Background: a doser hangs between two posts on a pair of level rails. The open frame would lean sideways when someone pulls on it, so each lower corner needs stiffening.

What it joins, measured from the inner corner between post and lower rail:
- post and rail are 30 mm square tubes at right angles, in one plane;
- the upper rail's underside is 140 mm above the corner, and the part with its weld must stay below that;
- along the rail there is more room than that.

Load: a sideways pull of 200 N on the upper rail, 170 mm above the lower one, shared by two corners. That is 17 N m a corner.

It is painted with the frame and meets damp, ammonia and weekly hosing. Two per frame, 240 a year.

A diagonal at 45° is the shortest way to stiffen a square corner, and tube of the frame's own width can be welded flush. The brace is 30 x 30 x 1.5 mm square tube in S235, mitred at 45° at both ends.

The upper rail sets the length. The centreline is 160 mm long, so the long side is 190 mm and takes up 190 × cos 45° = 134 mm of the post. That leaves 6 mm below the upper rail for the weld. A longer brace would run into it.

Strength hardly matters. The centreline passes 80 mm from the corner, so 17 N m becomes 213 N along the brace, about 1 MPa on 165 mm². The welds close both ends, so a 4 mm hole in one side wall vents the tube. Left open, it would let in water from the hosing that cannot drain: the hole's edge is 55 mm above the lower rail, and water would stand that deep on bare steel. So the hole is closed with polyurethane sealant once the frame is painted and the tube is dry inside. It is the same piece left and right.

CAD program (build123d, mm):

```python
"""Long brace, along z about its middle. The long side is on +x; the inner corner between post and lower rail lies at x = -80."""

from build123d import *

VENT = 4
TUBE = 30
TUBE_WALL = 1.5
LONG_BRACE = 160
CUT = Mode.SUBTRACT


def layer(axis, at):
    """The sketch plane at this place on an axis: (y, z) for "x", (x, z) for "y", (x, y) for "z", or over a given plane."""
    if isinstance(axis, Plane):
        return axis.offset(at)
    return {"x": Plane.YZ.offset(at), "y": Plane.XZ.offset(-at), "z": Plane.XY.offset(at)}[axis]


def pull(sketch, axis, start, end, mode=Mode.ADD):
    """Extrudes a sketch along an axis."""
    way = layer(axis, end).origin - layer(axis, start).origin
    extrude(layer(axis, start) * sketch, amount=way.length, dir=way.normalized(), mode=mode)


def outline(points, radius=0):
    with BuildSketch() as sketch:
        with BuildLine():
            Polyline(*points, close=True)
        make_face()
        if radius:
            fillet(sketch.vertices(), radius)
    return sketch.sketch


def circles(points, d):
    with BuildSketch() as sketch:
        with Locations(*points):
            Circle(d / 2)
    return sketch.sketch


def holes(axis, points, d, start, end):
    pull(circles(points, d), axis, start, end, CUT)


def square_tube(size, wall, start, end):
    with BuildSketch() as section:
        RectangleRounded(size, size, 2 * wall)
        RectangleRounded(size - 2 * wall, size - 2 * wall, wall, mode=CUT)
    pull(section.sketch, "z", start, end)


length = LONG_BRACE

half = length / 2
with BuildPart() as strut:
    square_tube(TUBE, TUBE_WALL, -half - TUBE, half + TUBE)
    pull(outline([(-TUBE, TUBE - half), (TUBE, -half - TUBE), (TUBE, half + TUBE), (-TUBE, half - TUBE)]), "y", -TUBE, TUBE, Mode.INTERSECT)
    holes("y", [(0, 0)], VENT, 0, TUBE)  # open for welding, closed with sealant after painting

result = strut.part
```
